A watch charges on this tray, which hangs on the side wall of a desktop box. 20,000 a year.

Origin: the wall's outer face at the sill on which the tray rests, x outward. The wall is 6 mm thick. The sill lies in an opening 100 mm wide; leave at least 18 mm free on each side for cables.

- Two plates, 6 mm thick and 58 mm wide, are glued into the underside, centred at x = 3.2 and -9.2. Their tops rise 6 mm above the sill.
- A hold-down strip inside the box spans x = -27.5 to -21.5, with its underside 12.5 mm above the sill. The tray must reach under it with 0.5 mm of play.
- The watch charger is 27.6 mm across and 6 mm thick, on an adhesive disc 25 mm across and 1 mm thick. Its 3 mm lead runs into the box under the strip. It must be replaceable and stand slightly proud.

Watch cases measure up to 50 mm and must clear the wall. A hand may press the outer end with 10 N.

Two grooves cross in this part, and they set its thickness. The plates take 6 mm from below and the lead 4 mm from above, so a 12 mm board leaves 2 mm between them. It also leaves the 0.5 mm wanted under the strip. The tray is laminated bamboo, routed on both faces.

It is 58 mm wide, like the plates, which leaves 21 mm on each side. It reaches 30 mm inward, past the strip, and 60 mm outward. The charger's centre is at x = 32, so a 50 mm watch clears the wall by 7 mm.

The seat is 28 mm across, 0.4 mm wider than the charger, and 5 mm deep. With the 1 mm disc below it, the charger stands 2 mm proud. A 6.2 mm hole through the bottom lets it be pushed out.

At 10 N the weakest section, over the outer plate, sees about 600 N·mm / 324 mm³ = 1.9 MPa. Laminated bamboo bears tens of MPa along its strips but only a few across them, so the tray's strips must run outward, along x. Corners have a 6 mm radius, outer edges 1 mm.

CAD program (FreeCAD, mm):

```python
"""Tray."""

import FreeCAD as App
import Part
from FreeCAD import Vector

BOARD = 6  # sanded to thickness within 0.1
EASE = 1  # radius on the outer edges
PLAY = 0.2  # in grooves and rebates
TRAY_W, TRAY_T, TRAY_R = 58, 12, 6
TRAY_OUT, TRAY_IN = 60, 30  # from the wall's outer face; the inner end reaches under the hold-down strip
PLATE_LET_IN = 6
SADDLE_PLAY = 0.4  # of the wall between the two plates
PLATE_X = [-BOARD / 2 + side * (BOARD + SADDLE_PLAY / 2) for side in (1, -1)]
PUCK_D = 27.6
PUCK_X = 32
SEAT_D, PUCK_SUNK, LEAD_GROOVE = PUCK_D + 0.4, 4, 4  # takes that charger and its lead
TAPE_T = 1
SEAT_DEEP = PUCK_SUNK + TAPE_T
MAGNET_HOLE = 6.2

tray = Part.makeBox(TRAY_IN + TRAY_OUT, TRAY_W, TRAY_T, Vector(-TRAY_IN, -TRAY_W / 2, 0))
tray = tray.makeFillet(TRAY_R, [e for e in tray.Edges if e.BoundBox.ZLength > TRAY_T / 2])
tray = tray.makeFillet(EASE, [e for e in tray.Edges if e.BoundBox.ZLength < TRAY_T / 2])

seat = Part.makeCylinder(SEAT_D / 2, SEAT_DEEP, Vector(PUCK_X, 0, TRAY_T - SEAT_DEEP))
magnet_hole = Part.makeCylinder(MAGNET_HOLE / 2, TRAY_T, Vector(PUCK_X, 0, 0))
tray = tray.cut(seat).cut(magnet_hole)  # the small hole is for pushing the puck out

lead_groove = Part.makeBox(
    PUCK_X + TRAY_IN, LEAD_GROOVE, PUCK_SUNK, Vector(-TRAY_IN, -LEAD_GROOVE / 2, TRAY_T - PUCK_SUNK)
)
plate_grooves = [
    Part.makeBox(BOARD + PLAY, TRAY_W, PLATE_LET_IN, Vector(x - (BOARD + PLAY) / 2, -TRAY_W / 2, 0))
    for x in PLATE_X
]

result = tray.cut(lead_groove)
for groove in plate_grooves:
    result = result.cut(groove)
result = result.removeSplitter()
Part.show(result)
```
